This is the first gear of a miniature servo, on the shaft of a coreless motor that runs at 43,000 rpm and stalls at 2.9 N·mm.

Take the motor's front face as datum. The shaft is 0.8 mm across and stands out 1.6 mm. The pinion drives a hardened steel wheel of 22 teeth, module 0.3, 20° pressure angle, profile shift -0.5, on centres of 4.35 mm. The wheel's face lies from 0.45 to 1.15 mm. From 2.45 mm on, another wheel comes within 0.9 mm of the shaft's axis. The bay round the pinion is 4 mm across, and the pinion, already on the motor's shaft, enters it through a 3.4 mm opening. The mesh runs in grease. We need 3,000 a year.

Centres of 4.35 mm at module 0.3 make 29 teeth in all, so the pinion has 7. A profile shift of +0.5 matches the wheel's -0.5 and reduces the undercut that so few teeth suffer. With that shift the teeth would come to a point before reaching their full 3.0 mm diameter, so they are topped to 2.9 mm, which leaves a narrow land.

The tooth load is only 2.9 / 1.05 = 2.8 N at stall. Brass carries that, hobs cleanly and needs no hardening, so the reamed bore keeps its size. The bore is 0.79 mm, a 0.01 mm press on the shaft, with 0.43 mm of metal under the tooth roots.

At 1.4 mm long, and pressed flush with the shaft's end, the pinion stays 0.2 mm off the motor and overlaps the wheel at both sides.

CAD program (build123d, mm):

```python
"""Motor pinion. z = 0 is its rear end, 0.2 mm in front of the motor's front face."""

from math import acos, cos, pi, radians, sin, tan
from build123d import *

MODULE = 0.3
PINION_TEETH = 7
PRESSURE_ANGLE, SHIFT, TOPPING, BACKLASH = 20, 0.5, 0.05, 0.02  # pinions are shifted out and topped, wheels shifted in
MOTOR_PINION_LONG = 1.4
MOTOR_SHAFT_D = 0.8
MOTOR_PRESS = 0.01


def polar(r, angle):
    return r * cos(angle), r * sin(angle)


def tip_d(teeth, shift):
    return MODULE * (teeth + 2 + 2 * shift) - (2 * TOPPING if shift > 0 else 0)


def involute(module, teeth, shift, angle, thinned, root_d, outside_d):
    """A toothed outline with one tooth on +x. Only a gap that runs deeper under the base circle than this pinion's gets a fully rounded root; here the root follows the root circle."""
    pitch, angle, root, tip = module * teeth / 2, radians(angle), root_d / 2, outside_d / 2
    base, step = pitch * cos(angle), 2 * pi / teeth
    start = max(base, root)

    def half(r):
        lean = acos(min(base / r, 1))
        return (module * (pi / 2 + 2 * shift * tan(angle)) - thinned) / (2 * pitch) + tan(angle) - angle - tan(lean) + lean

    rounded = root / (1 - sin(step / 2 - half(start)))
    foot = rounded if rounded < start else root
    with BuildSketch() as outline:
        with BuildLine():
            for a in (k * step for k in range(teeth)):
                for side in (-1, 1):
                    ThreePointArc(*[polar(r, a + side * half(r)) for r in (start, (start + tip) / 2, tip)])
                    if root < start:
                        Line(polar(foot, a + side * half(start)), polar(start, a + side * half(start)))
                ThreePointArc(polar(tip, a - half(tip)), polar(tip, a), polar(tip, a + half(tip)))
                ThreePointArc(polar(foot, a + half(start)), polar(root, a + step / 2), polar(foot, a + step - half(start)))
        make_face()
    return outline.sketch


def gear_outline(teeth, shift):
    return involute(MODULE, teeth, shift, PRESSURE_ANGLE, BACKLASH, MODULE * (teeth + 2 * shift - 2.5), tip_d(teeth, shift))


with BuildPart() as part:
    extrude(gear_outline(PINION_TEETH, SHIFT), MOTOR_PINION_LONG)
    Hole((MOTOR_SHAFT_D - MOTOR_PRESS) / 2)

result = part.part
```
